The chain case of a pipe spinner is open at the rear. Please close it with a part that also holds the case's top and bottom plates square to each other while the chain pulls on the sprocket between them.

Both plates are 15 mm thick and end in one upright plane, where they are 292 mm wide. The case measures 234 mm over their outer faces. Under the bottom plate hangs the sprocket's bearing cap, 140 mm across and 65 mm deep with its screws; its axis is 170 mm in front of that plane. It should be screened from behind against thrown mud. An arm's cross tube passes 80 mm behind the plane. The spinner floats 50 mm up and down. We build 40 a year.

A flat plate across both ends does the closing and the bracing together. I laser cut it from S355, 15 mm thick like the plates it joins, and weld it to their rear edges. It is 292 mm wide, the same as they are, so the corners are flush. At 15 mm it also leaves 65 mm to the arm's tube behind.

It starts level with the top of the case and covers the full 234 mm. From there it hangs on for another 150 mm below the case as a skirt, past the 65 mm of the bearing cap. The skirt narrows from 292 to 160 mm at its foot. At the cap's lower end it is still about 245 mm wide, against the cap's 140. Its lower corners are rounded at 25 and 30 mm, so that hoses and hands meet no sharp points. There are no holes, and nothing needs machining.

The model, in build123d:

```python
"""Case back, drawn lying flat: y is the height above the drill floor, with the case from 1510 to 1744, and the face at z = 0 meets the case."""

import math
from build123d import *

THIN_PLATE = 15
CASE_Z = 1510
CASE_TOP = 1744


def trace(corners, closed=True):
    """Lines through corners (x, y), with an arc where one is (x, y, radius)."""
    points, stops = [Vector(c[0], c[1]) for c in corners], []
    for k, (corner, p) in enumerate(zip(corners, points)):
        if len(corner) < 3 or not corner[2]:
            stops.append((p, None, p))
            continue
        back, ahead = (points[k - 1] - p).normalized(), (points[(k + 1) % len(points)] - p).normalized()
        half, r = math.radians(back.get_angle(ahead)) / 2, corner[2]
        stops.append((p + back * (r / math.tan(half)), p + (back + ahead).normalized() * (r / math.sin(half) - r), p + ahead * (r / math.tan(half))))
    edges = []
    for k, (start, middle, end) in enumerate(stops):
        if middle is not None:
            edges.append(Edge.make_three_point_arc(start, middle, end))
        following = stops[(k + 1) % len(stops)][0]
        if (closed or k < len(stops) - 1) and (following - end).length > 1e-6:
            edges.append(Edge.make_line(end, following))
    return edges


def face_of(edges):
    face = Face(Wire(edges))
    return face if face.normal_at().Z > 0 else -face


def outline(*corners):
    return face_of(trace(corners))


with BuildPart() as plate:
    extrude(outline((-146, CASE_TOP), (-146, CASE_Z - 20, 30), (-80, 1360, 25), (80, 1360, 25), (146, CASE_Z - 20, 30), (146, CASE_TOP)), THIN_PLATE)

result = plate.part
```
